At the top of a sewer robot's lift, the sensor head hangs on a pin between two arms. Each arm needs a bearing for that pin, 40 a year in all.
- Arm: stainless plate, 5 mm thick, with a 10 mm hole.
- Pin: stainless, 7.96 mm.
- The head's lug faces the arm's outer side, 1 mm away. Metal must not rub on metal there.
- The pin turns slowly through 45° as the lift moves.
- Radial load: about 70 N in normal use, and 600 N for a moment if the head is knocked.
- Sewage gets in, and nobody will grease it.
- Slack here makes the camera nod, so keep the play small.

With no grease and plenty of water the bearing has to be a plastic that runs dry and hardly swells, so it is acetal. A 1 mm wall fills the space between pin and hole.

The outside is 10.04 mm for a light press fit. The bore is turned to 8.04 mm, because it closes by about 0.04 mm as the bush goes in. That leaves some 0.04 mm of play on the pin. A flange, 12 mm across and 0.7 mm thick, keeps the arm off the lug with 0.3 mm to spare and stops the bush from working through the arm.

Over the 5.7 mm length, 600 N gives 600 / (8 × 5.7) = 13 MPa, which acetal stands for a moment. Forty a year are simply turned from rod, reamed and parted off; a mould would not pay.

The part in FreeCAD (millimetres):

```python
"""Arm bush."""

import FreeCAD as App
import Part
from FreeCAD import Vector

tight = 0.02
arm_t = 5
head_pin_d, bush_wall, bush_flange, bush_close = 8, 1, 0.7, 0.04
arm_bush_d = head_pin_d + 2 * bush_wall


def turn(*profile):
    """Revolves (radius, z) corners about z."""
    points = [Vector(u, 0, v) for u, v in profile]
    face = Part.Face(Part.makePolygon(points + points[:1]))
    return face.revolve(Vector(0, 0, 0), Vector(0, 0, 1), 360)


inside = head_pin_d
length = arm_t
flange_d = arm_bush_d + 2
flange_t = bush_flange

r, bore_r, end = inside / 2 + bush_wall + tight, (inside + bush_close) / 2, length + flange_t
bush = turn((bore_r, 0), (r - 0.2, 0), (r, 0.2), (r, length), (flange_d / 2, length), (flange_d / 2, end), (bore_r, end))

result = bush
Part.show(result)
```
